Shaft of an outrunner motor that turns a drone's propeller. Heights run along the axis from the top face of the upper bearing.

- Two ball bearings, 12 x 24 x 6 mm: the upper from -6 to 0, the lower from -31 to -25. A spacer lies between their inner rings.
- An M5 x 10 screw with a 2 mm washer clamps the inner rings from below.
- Rotor bell: 15 mm bore from 15.5 to 31.5.
- Propeller hub: sits on the bell at 31.5 and centres on a 20 mm bore, 2.5 mm deep.
- Loads: 79 N pulling upward, and a 9 N m tilting moment from the propeller. Drive torque passes straight from bell to hub.
- Speed up to 4,050 rpm, outdoors in rain.
- 200 a year.

With no drive torque to carry, the shaft is sized by tilting. It can be hollow: 9 mm through the upper bearing and 12.5 mm above. The weakest section is the 12 mm journal at the upper bearing, at 9,000 / 116 mm³ = 78 MPa. Stainless 303 bears that as a steady load, turns easily and needs no plating against rain.

But the shaft turns under the tilting moment, so this stress reverses at every turn. A sharp corner between journal and shoulder could treble it to 234 MPa, about the fatigue limit of 303 (240 MPa), which leaves no margin. So this corner has a radius of 0.25 mm, held between 0.2 and 0.3 mm: even at 0.2 mm the peak falls to about 2.4 x 78 = 187 MPa, 22% below the limit, and 0.3 mm is the most that the rounded edge of the bearing's inner ring allows.

Bearing seat and bell seat are turned in one chucking, so that the rotor runs true. The journal is 11.99 mm, a sliding fit. A 14.8 mm shoulder rests on the upper inner ring. The bell's seat is 14.96 mm, which leaves a film for adhesive over 16 mm of length.

A 19.96 mm head, 2 mm thick, lies on the bell and centres the hub. The lower end stops 0.8 mm short of the washer, so the screw always clamps the rings and never just the shaft. Its M5 thread is 12 mm deep.

The part in FreeCAD (millimetres):

```python
"""Motor shaft. The top face of the upper bearing, the brief's zero, lies at z = 24."""

import FreeCAD as App
import Part
from FreeCAD import Vector

BEARING_BORE = 12
BEARING_W = 6
BEARING_Z = (-7, 18)
CLAMPING = 0.8
BASE_TOP = BEARING_Z[1] + BEARING_W
HUB_Z = 55.5
NAVE_Z = 39.5
SHAFT_SEAT, SHAFT_HEAD, SHAFT_HEAD_T, SHAFT_HOLLOW, SHAFT_FLOOR, SHAFT_CORE, SHAFT_CORE_END = 15, 20, 2, 12.5, 28, 9, 10
BOND = 0.04
SLIP = 0.01
SHOULDER_R = 0.25  # 0.2 to 0.3: eases the reversed bending, and clears the inner ring's rounded edge


def turned(points):
    """A section of (radius, z) points, revolved about z."""
    wire = Part.makePolygon([Vector(r, 0, z) for r, z in [*points, points[0]]])
    return Part.Face(wire).revolve(Vector(0, 0, 0), Vector(0, 0, 1), 360)


SHAFT_END = BEARING_Z[0] + CLAMPING
SHAFT_TAP, JOURNAL_D, SHAFT_NECK = 12, BEARING_BORE - SLIP, SHAFT_SEAT - BOND
SHAFT_OUTSIDE = [(JOURNAL_D / 2 - 0.5, SHAFT_END), (JOURNAL_D / 2, SHAFT_END + 0.5), (JOURNAL_D / 2, BASE_TOP), (SHAFT_SEAT / 2 - 0.1, BASE_TOP), (SHAFT_SEAT / 2 - 0.1, NAVE_Z - 1),
                 (SHAFT_NECK / 2, NAVE_Z), (SHAFT_NECK / 2, HUB_Z), (SHAFT_HEAD / 2 - 0.02, HUB_Z), (SHAFT_HEAD / 2 - 0.02, HUB_Z + SHAFT_HEAD_T - 0.4),
                 (SHAFT_HEAD / 2 - 0.42, HUB_Z + SHAFT_HEAD_T)]

shaft = turned([(2.5, SHAFT_END), *SHAFT_OUTSIDE, (SHAFT_HOLLOW / 2, HUB_Z + SHAFT_HEAD_T), (SHAFT_HOLLOW / 2, SHAFT_FLOOR), (SHAFT_CORE / 2, SHAFT_FLOOR - 0.65),
                (SHAFT_CORE / 2, SHAFT_CORE_END), (2.1, SHAFT_CORE_END - 0.85), (2.1, SHAFT_END + SHAFT_TAP), (2.5, SHAFT_END + SHAFT_TAP)])
journal_edges = [e for e in shaft.Edges if isinstance(e.Curve, Part.Circle) and abs(e.Curve.Radius - JOURNAL_D / 2) < 0.01]
shaft = shaft.makeFillet(SHOULDER_R, [max(journal_edges, key=lambda e: e.CenterOfMass.z)])

result = shaft
Part.show(result)
```
